On the side of a welding robot's wrist a reducer needs a cover that holds its grease in and keeps spatter out. The datum is the outer face of the reducer's flange, with z pointing outward: the flange is 200 across and reaches down to z = −20, where the wrist casting begins, and the case behind it is 160 across, ends at z = 23 and carries an O-ring at z = 5.5. Twelve M8 screws on a 181 mm circle, the first at 15°, pass through cover and flange into the casting and clamp with 24 kN each; used grease leaves by an M10 × 1 plug on the axis. The cover rides on the moving wrist, so weight counts; 400 a year.

The cover is a light dome that must pass screw force to the flange and give the O-ring a round bore. A356, sand-cast dome upward over a core and hardened to T6, does both; only the inside, the rim and the holes with their seats are cut.

The bore is 160, runs to z = 24, 1 beyond the case, and has a lead-in that spares the O-ring. A 203 mm recess takes the flange. The rim ends at z = −18, 2 short of the casting, so the clamping force goes into the flange and not into the rim.

The screws' seats lie at z = 10 in pockets of 16.5, wide enough for a hardened washer, which spreads 24 kN over the soft alloy. The crown is about 11 thick on the axis, enough thread for the plug. Outside, the edges are rounded and the dome rises to z = 39.

The part in FreeCAD (millimetres):

```python
"""Bend cover."""

import math
import FreeCAD as App
import Part
from FreeCAD import Vector

STOCK = 3
LEAD_IN = 1
CLEAR = {8: 9}
WASHERS = {8: (8.4, 16, 1.6)}  # ISO 7089, hardened
SEAT = 160
CASE_PCD, CASE_COUNT, CASE_D = 181, 12, 8
BEND_R = 110
BEND_COVER = [(0, -21), (BEND_R, -21), (BEND_R - 1, 19, 9), (86, 27, 12), (72, 36, 16), (20, 39), (0, 39)]
BEND_CUP = [(0, -50), (99, -50), (99, -STOCK), (77, -STOCK), (77, 21, 2), (70, 26, 6), (0, 28)]


def polar(radius, angle):
    return radius * math.cos(math.radians(angle)), radius * math.sin(math.radians(angle))


def ring(z, pcd, count):
    """Points on a bolt circle; they straddle the axes."""
    return [Vector(*polar(pcd / 2, 180 / count + 360 * k / count), z) for k in range(count)]


def bent_corners(points):
    """For each corner (u, v[, radius]) of a closed outline: where its arc begins, its middle and where it ends."""
    flat, out = [Vector(p[0], 0, p[1]) for p in points], []
    for k, (p, here) in enumerate(zip(points, flat)):
        if len(p) > 2 and p[2]:
            back = (flat[k - 1] - here).normalize()
            on = (flat[(k + 1) % len(flat)] - here).normalize()
            half = back.getAngle(on) / 2
            reach = p[2] / math.tan(half)
            middle = here + (back + on).normalize() * (p[2] / math.sin(half) - p[2])
            out.append((here + back * reach, middle, here + on * reach))
        else:
            out.append((here, None, here))
    return out


def outline(points):
    arcs, edges = bent_corners(points), []
    for (a, middle, b), (following, _, _) in zip(arcs, arcs[1:] + arcs[:1]):
        if middle is not None:
            edges.append(Part.Arc(a, middle, b).toShape())
        if (following - b).Length > 1e-6:
            edges.append(Part.LineSegment(b, following).toShape())
    return Part.Face(Part.Wire(edges))


def turned_solid(profile):
    """Revolves (radius, height[, fillet]) about the Z axis."""
    return outline(profile).revolve(Vector(0, 0, 0), Vector(0, 0, 1), 360)


BEND_SCREWS = ring(10, CASE_PCD, CASE_COUNT)
BEND_DRAIN = Vector(0, 0, BEND_COVER[-1][1])

body = turned_solid(BEND_COVER)
piece = body.cut(turned_solid(BEND_CUP))

# the rim's face, the room for the reducer's flange and its seat
r = SEAT / 2
piece = piece.cut(Part.makeCylinder(230 / 2, 7, Vector(0, 0, -25)))
piece = piece.cut(Part.makeCylinder(203 / 2, 18, Vector(0, 0, -18)))
piece = piece.cut(turned_solid([(0, 0), (r + LEAD_IN, 0), (r, LEAD_IN), (r, 24), (0, 24)]))

# screw holes with their counterbores, and the drain's tapped hole
cuts = []
for p in BEND_SCREWS:
    cuts.append(Part.makeCylinder(CLEAR[CASE_D] / 2, 23, p - Vector(0, 0, 11)))
    cuts.append(Part.makeCylinder((WASHERS[CASE_D][1] + 0.5) / 2, 20, p))
cuts.append(Part.makeCylinder(10 / 2, 14 + 1, BEND_DRAIN - Vector(0, 0, 14)))
piece = piece.cut(cuts)

result = piece.removeSplitter()
Part.show(result)
```
